Pressing this lever on a suction handle lets liquid flow through a silicone hose, 5 mm outside and 3 mm inside; letting go must pinch the hose shut. From the pivot, with x to the rear and y up, the handle has 3.3 mm bearing holes 14 mm apart at their ends, a 9.8 mm wide slot from x −18.5 to 6, the hose's anvil at x 22, y −7.5, a stop at x −17, y −0.2, and a top that rises from y 3.5 at x −67 to y 5 at x −19, which the finger pad must clear; a 6.4 mm spring stands at x −12, y −0.9, and pushes up with 28 N at a length of 11.8 mm and 39 N when fully pressed. At x 28 to 32 the lever rests on a knob's shank at y −0.5, whose cam lifts it by 4.7 mm for hands-free flow. The finger, on an arm of 59 mm, may need 10 N and 15 mm at most, but can squeeze with 60 N; steam reaches 121 °C; yearly need 3,000.

The arms set both forces. At rest the spring puts up to 28 × 12 / 22 = 15 N on the jaw. Fully pressed, the finger feels 39 × 12 / 59 = 8 N.

The tail rests on the knob's shank with the jaw 1.4 mm above the anvil, so the hose's two 1 mm walls are squeezed by 30%. A swing of 10° moves the lever's end by about 11 mm and opens the jaw to 5.3 mm, more than the hose's 5 mm. The jaw is rounded to 1.2 mm, and a 22° ramp behind it leads the hose under when it is threaded.

Fully pressed, the finger pad is about 0.5 mm clear of the handle's top. With a mean second moment of 45 mm⁴, the finger's 8 N bends it by 8 × 40.5³ / (3 × 14,500 × 45) = 0.3 mm in PPS-GF40, so it stays clear; in PP-GF30, less than half as stiff, it would touch. From about 15 N the pad lies on the top, which bears the rest of a harder squeeze.

Without that help, a 60 N squeeze would bend the finger pad most where it meets the neck: 60 × 40.5 mm on 23.6 mm³ gives 103 MPa. That is more than the tensile strength of PP-GF30, about 85 MPa, but well within PPS-GF40, which also bears the steam.

The lever is injection moulded in one piece with its 3 mm axles, parted on its middle plane. A slide from below forms the spring's pocket and hollows the neck. The body is 9 mm wide, 0.4 mm clear of the slot on each side.

CAD program (build123d, mm):

```python
"""Lever. x runs to the rear and y up, as in the brief, but the pivot lies at x 137, y 5."""

from math import cos, radians, sin
from build123d import *

DRAFT = 1                                                   # degrees, on moulded walls
CUT, UP = Mode.SUBTRACT, (Align.CENTER, Align.CENTER, Align.MIN)
LEVER_SPRING = (0.9, 6.4, 6.5, 16.8, 11.8)                  # 15 N at the jaw, 8 N at most under the finger
SUCTION_D = 5
PIVOT, AXLE_D, AXLE_L, SWING = (137, 5), 3, 13.6, 10
SPRING_X, SPRING_Y, BRIDGE_Y = 125, 4.1, 4.8
JAW_X, JAW_R, PINCH, RAMP = 159, 1.2, 1.4, 22               # the jaw closes to 0.7 of two walls, and opens to 5.1 on the cam and 5.3 at the stop
LEVER_W = 9
PADDLE = [(77, 20.2, 21.2, 1.5), (80, 19.4, 21.7, 4), (90, 18, 21.2, 5.8), (105, 15.7, 19.9, 6.2), (118, 13.9, 18.5, 5.8), (130, 13, 17.2, 5)]
SHANK_D = 9
CAM_X = 165


def lofted(rows, wall=0):
    """A smooth body along x through elliptical sections (x, bottom, top, half width), less a wall."""
    lines = [Edge.make_spline([Vector(row[0], row[k]) for row in rows]) for k in (1, 2, 3)]
    rims = []
    for i in range(25):
        x = rows[0][0] + (rows[-1][0] - rows[0][0]) * i / 24
        y0, y1, half = (line.distance_to_with_closest_points(Edge.make_line((x, -50), (x, 50)))[1].Y for line in lines)
        across = Plane((x, (y0 + y1) / 2, 0), x_dir=(0, 1, 0), z_dir=(1, 0, 0))
        rims.append(Wire([Edge.make_ellipse((y1 - y0) / 2 - wall, half - wall, across, a, a + 180) for a in (90, 270)]))
    return Solid.make_loft(rims)


SPRING_TOP = SPRING_Y + LEVER_SPRING[4]


def lever_core():
    """The spring's pocket and the coring of the neck, open below"""
    with BuildPart() as core:
        with Locations(Pos(SPRING_X, SPRING_TOP, 0) * Rot(90, 0, 0)):
            Cone(3.4, 3.65, SPRING_TOP, align=UP)
        for x0, x1, top, width in ((SPRING_X + 4.7, PIVOT[0] - 3.2, 12.8, 4.8), (PIVOT[0] - 4, PIVOT[0] + 1.5, 8.4, 4.6)):
            with BuildSketch(Plane.XZ):
                with Locations(((x0 + x1) / 2, 0)):
                    Rectangle(x1 - x0, width)
            extrude(amount=-top, taper=DRAFT)
    return core.part


(px, py), swing, jaw_y, tail_y = PIVOT, radians(SWING), PINCH - SUCTION_D / 2, SHANK_D / 2
heel = Vector(JAW_X, jaw_y + JAW_R) + Vector(0, -JAW_R).rotate(Axis.Z, RAMP)
ramp = heel + Vector(4, 0).rotate(Axis.Z, RAMP)                                    # leads the hose under the jaw
cup_x = SPRING_X - 4.5
cup_y = py + (BRIDGE_Y - py + (px - cup_x) * sin(swing)) / cos(swing)              # lands on the handle's stop at full swing
with BuildPart() as lever:
    with BuildSketch():
        with BuildLine():
            Polyline(heel, ramp, (CAM_X - 1.2, tail_y), (CAM_X + 3, tail_y), (CAM_X + 3, 6.7), (JAW_X + 2, 7.4), (px + 4.5, 7.4), (131.5, 17), (cup_x, 18.1),
                     (cup_x, cup_y), (px - 6.5, cup_y), (px - 2.5, 3), (JAW_X - 2, 3.2), (JAW_X - JAW_R, jaw_y + JAW_R))
            ThreePointArc((JAW_X - JAW_R, jaw_y + JAW_R), (JAW_X, jaw_y), heel)
        make_face()
        fillet(vertices().sort_by_distance((131.5, 17, 0))[0], 3)
    extrude(amount=LEVER_W / 2, both=True, taper=0.6)
    add(lofted(PADDLE))
    with Locations(PIVOT):                              # stub axles
        Cylinder(AXLE_D / 2, AXLE_L)
    chamfer([edge for end in (0, -1) for edge in edges().group_by(Axis.Z)[end]], 0.3)
    add(lever_core(), mode=CUT)
    with Locations((JAW_X + 1.3, 3.3)):                 # cores the jaw
        Cylinder(1.4, LEVER_W, mode=CUT)

result = lever.part
```
